Each suction pad of a lifter hangs on a sprung rod that lets it rise and tilt. Heights count from the centre of the tilting joint.

1. The pad's socket takes an 18 mm ball with 0.1 mm of play. A nut with a 15.2 mm bore closes over it, up to 13 mm high. The pad tilts by at least 6 degrees.
2. Two dry bushes, bore 12 mm, sit at 72 to 87 and 96 to 111 mm. The rod rises 30 mm through them.
3. The guide's top is at 115 mm. There an M10 washer (2 mm), a thin nut (5 mm) and a lock nut (11.4 mm) carry the load and set the height.
4. The rod must be held from turning while these are tightened, in the gap between 13 and 43 mm. Its spring surrounds it there: 20 mm outside, 2.2 mm wire, 8.5 coils, from 13 to 71 mm.
5. Pull: 1,120 N.
6. 360 a year.

Ball, shank and thread share one axis, so the rod is turned in one piece from C45 and zinc plated. The shank is 11.95 mm, a running fit in the bushes, and inside the 15.2 mm nut it can tilt nearly 7 degrees.

The shank ends at 111 mm, 4 mm below the guide's top. The washer therefore rests on the guide, and the shoulder carries nothing. The M10 thread runs on for 24 mm to 135 mm, 1.6 mm beyond the lock nut.

A 4 mm cross hole at 24 mm takes a tommy bar, pushed in from one side between the spring's coils, which leave just over 4 mm. With the rod fully raised the hole stands at 54 mm, still below the lower bush. Stress is low: 1,120 N on the thread's 58 mm² is 19 MPa, and on the 65 mm² left at the cross hole 17 MPa. A 0.3 mm chamfer on the shoulder leads the shank into the bushes.

The part in CadQuery (millimetres):

```python
"""Stem."""

import cadquery as cq

M10_D = 10
THREAD_LEAD = 1
GUIDE_L = 72
GUIDE_Z = 73
GUIDE_TOP = GUIDE_Z + GUIDE_L
STEM_D, STEM_THREAD_L, STEM_LEAD, STEM_SUNK = 11.95, 24, 0.3, 4  # the thread runs out, with no relief; the shoulder stays inside the guide and carries nothing
BALL_D = 18
BALL_Z = 30
TOMMY_D = 4
TOMMY_Z = 24

shoulder = GUIDE_TOP - STEM_SUNK - BALL_Z
tommy_hole = (
    cq.Workplane("YZ", origin=(0, 0, TOMMY_Z))
    .circle(TOMMY_D / 2)
    .extrude(STEM_D, both=True)
)
stem = (
    cq.Workplane("XY")
    .circle(STEM_D / 2)
    .extrude(shoulder)
    .union(cq.Workplane("XY").sphere(BALL_D / 2))
    .faces(">Z")
    .edges()
    .chamfer(STEM_LEAD)
    .faces(">Z")
    .workplane()
    .circle(M10_D / 2)
    .extrude(STEM_THREAD_L)
    .faces(">Z")
    .edges()
    .chamfer(THREAD_LEAD)
    .cut(tommy_hole)
)

result = stem
```
